A rib spreader has one arm that stays put on a toothed bar while a second arm is cranked away from it. This is the one that stays. Positions are from its inner face and from the bar's centreline and mid-plane.

- Bar end: 20.03 mm high, 5.98 mm thick, pressed in from the inner face, 19 mm long. It has two 4.3 mm cross holes, 6 mm deep and 5.5 mm toward the blade, and 13 mm deep and 5.5 mm away from it.
- Two M4 x 0.7 screws, 13 mm long with 7 mm, 90 degree countersunk heads, go in from the surgeon's side.
- Blade: 80 to 110 mm long and 25 to 40 mm deep. Its middle is 117 mm from the centreline. The opposite blade comes within 18 mm of the inner face.
- The crank's handle sweeps 8.5 mm from the mid-plane on the surgeon's side.
- Load: 470 N from the bone at the blade's middle.
- Steam at 134 °C; gloves and tissue touch it.
- 1,000 a year, without forging or pressing dies.

The curled blade and thick heel come in one piece from an investment casting in 420 stainless, hardened to 48 HRC and polished.

The heel is 40 x 19 x 13 mm. Its 20 x 6 mm slot runs right through, so that it can be broached, and leaves 3.5 mm walls. The press fit on the slot's height takes 470 N x 117 mm = 55 Nm. The front wall is countersunk and the back wall tapped M4.

The front is flat, 6.5 mm from the mid-plane, and passes under the handle. Behind it the arm thins to a shank of 19 x 4 mm, which bends at 470 x 67/241 = 130 MPa. A 6 degree bend follows the chest.

The blade is 97 mm long. It curls at R13.5 into an outward lip 2.5 mm thick that hooks behind the bone. It is bowed at R475, so its ends press less than its middle. Outer edges are rounded to R0.8.

The part in CadQuery (millimetres):

```python
"""Fixed arm.

The inner face is on X = 0, the bar's mid-plane on Y = 0 and its tooth tips on Z = 0,
so the bar's centreline is at Z = RACK_H / 2. The blade points to +Z, the surgeon's side is -Y.
"""

from math import asin, cos, degrees, radians, sin, tan
import cadquery as cq

PASSAGE_T, PASSAGE_H, SLIDE_PLAY = 6, 20, 0.15  # the play is for the arm that slides; it comes off the bar, but not off its pressed end
RACK_H = PASSAGE_H - SLIDE_PLAY
ARM_W, ARM_T, EDGE_R = 19, 4, 0.8
BASE_T, BASE_LOW, BASE_TOP = 13, -12, 28  # heel
HEEL_R = 2
HOUSING_L = 66  # the other arm's length along the bar; here it only makes the cut long enough
SWEEP_Z, CREASE_R = 60, 2  # the back sweeps from the base down to the shank
BEND_Z, BEND, BEND_R = 70, 6, 120
PASSAGE_R = 0.5  # the rack's slot goes right through the heel
FRONT = -BASE_T / 2
BLADE_FROM, BLADE_L, BOW_R = 10, 97, 475
CURL_AT, CURL_R, CURL_IN_R, LIP_ANGLE = 2, 13.5, 10.1, 25
LIP_T, LIP_REACH, LIP_W = 2.5, 6, 17
TAPER_R, NOSE_R, NOTCH_R = 1600, 6, 1.5
BLADE_MID = BLADE_FROM + BLADE_L / 2
BLADE_PLANE = cq.Plane((0, FRONT, BEND_Z), (1, 0, 0), (0, sin(radians(BEND)), cos(radians(BEND))))
SCREW_D = 4
SCREW_HOLE = 4.3
SCREW_HEAD = 7
SCREW_RIM = 0.3
SINK_D, STAGGER_X, STAGGER_Z = SCREW_HEAD + 2 * SCREW_RIM, 3.5, 5.5
SCREWS = [(-ARM_W / 2 + k * STAGGER_X, RACK_H / 2 + k * STAGGER_Z) for k in (1, -1)]


def curl_line(flange, lip):
    """Flange end, corner and lip end of a line that lies so far under the blade's outer face."""
    a, end = radians(LIP_ANGLE), 2 * ARM_W
    corner = -CURL_AT - CURL_R / tan(a / 2) + lip / sin(a) + flange / tan(a)
    return [(end, flange), (corner, flange), (end, flange + (end - corner) * tan(a))]


def bowed(section):
    """A blade's section, swept so that the blade is slightly hollow along its length."""
    half = degrees(BLADE_MID / BOW_R)
    return (
        cq.Workplane("XY")
        .placeSketch(section)
        .revolve(2 * half, (-BOW_R, 0, 0), (-BOW_R, 1, 0))
        .rotate((-BOW_R, 0, 0), (-BOW_R, 1, 0), -half)
        .translate((0, 0, BLADE_MID))
    )


def blade():
    """Flange, curl and lip: X outward, Y into the wound, Z along the arm."""
    points = curl_line(0, 0)[::-1] + curl_line(ARM_T, LIP_T)
    section = (
        cq.Sketch()
        .polygon(points + points[:1])
        .vertices("<X")
        .fillet(CURL_R)
        .reset()
        .vertices("<X")
        .fillet(CURL_IN_R)
        .reset()
    )
    inner, tip = LIP_REACH - LIP_W - CURL_R, BLADE_FROM + BLADE_L
    taper = asin((BLADE_L - NOSE_R) / (TAPER_R - NOSE_R))

    def edge(angle):
        return (ARM_W - TAPER_R + TAPER_R * cos(angle), BLADE_FROM + TAPER_R * sin(angle))

    flange = (  # outline of the flange
        cq.Workplane("XZ")
        .moveTo(ARM_W, BLADE_FROM)
        .threePointArc(edge(taper / 2), edge(taper))
        .tangentArcPoint((ARM_W - TAPER_R + (TAPER_R - NOSE_R) * cos(taper), tip), relative=False)
        .lineTo(inner, tip)
        .lineTo(inner, BLADE_FROM)
        .close()
        .extrude(-CURL_R)
    )
    lip = (  # outline of the lip
        cq.Workplane("XZ", origin=(0, CURL_R, 0))
        .moveTo(inner, BLADE_FROM)
        .lineTo(LIP_REACH - LIP_W, BLADE_FROM)
        .ellipseArc(LIP_W, BLADE_L / 2, -90, 90)
        .lineTo(inner, tip)
        .close()
        .extrude(-2 * CURL_R)
    )
    return flange.union(lip).intersect(bowed(section))


def sharp_edges(part):
    body = part.val()

    def is_sharp(edge):
        middle = edge.positionAt(0.5)
        normals = [face.normalAt(middle) for face in edge.ancestors(body, "Face").Faces()]
        return len(normals) == 2 and degrees(normals[0].getAngle(normals[1])) > 10

    return part.edges().filter(is_sharp)


def arm():
    """Base, shank and blade in one, with the lip toward +X and every edge rounded."""
    back = FRONT + ARM_T
    root = [(p.y, p.z) for p in (BLADE_PLANE.toWorldCoords((0, y, BLADE_FROM)) for y in (0, ARM_T))]
    bends = [(FRONT, BEND_Z), (back, BEND_Z - ARM_T * tan(radians(BEND / 2)))]
    crease = (-FRONT, BASE_TOP + CREASE_R)
    part = (
        cq.Workplane("YZ")
        .moveTo(FRONT, BASE_LOW)
        .lineTo(*bends[0])
        .lineTo(*root[0])
        .lineTo(*root[1])
        .lineTo(*bends[1])
        .lineTo(back, SWEEP_Z)
        .tangentArcPoint(crease, relative=False)
        .lineTo(-FRONT, BASE_LOW)
        .close()
        .extrude(ARM_W)
    )
    for (y, z), r in ((bends[0], BEND_R), (bends[1], BEND_R - ARM_T), (crease, CREASE_R)):
        part = part.edges(cq.selectors.NearestToPointSelector((ARM_W / 2, y, z))).fillet(r)
    part = part.edges("|Y and <Z").fillet(HEEL_R)

    part = part.union(cq.Workplane(obj=blade().val().moved(BLADE_PLANE.location)))
    notch = BLADE_PLANE.toWorldCoords((0, ARM_T / 2, BLADE_FROM)).toTuple()
    part = part.edges(cq.selectors.NearestToPointSelector(notch)).fillet(NOTCH_R)
    return sharp_edges(part).fillet(EDGE_R)


def passage():
    """The way for the rack, of one section in both arms."""
    return (
        cq.Workplane("XY")
        .box(2 * (HOUSING_L + 1), PASSAGE_T, PASSAGE_H)
        .edges("|X")
        .fillet(PASSAGE_R)
        .translate((0, 0, RACK_H / 2))
    )


result = (
    arm()
    .mirror("YZ")
    .cut(passage())
    .copyWorkplane(cq.Workplane("XZ", origin=(0, FRONT, 0)))
    .pushPoints(SCREWS)
    .cskHole(SCREW_HOLE, SINK_D, 90, depth=BASE_T / 2)
    .pushPoints(SCREWS)
    .hole(SCREW_D, BASE_T)  # M4 in the back wall
)
```
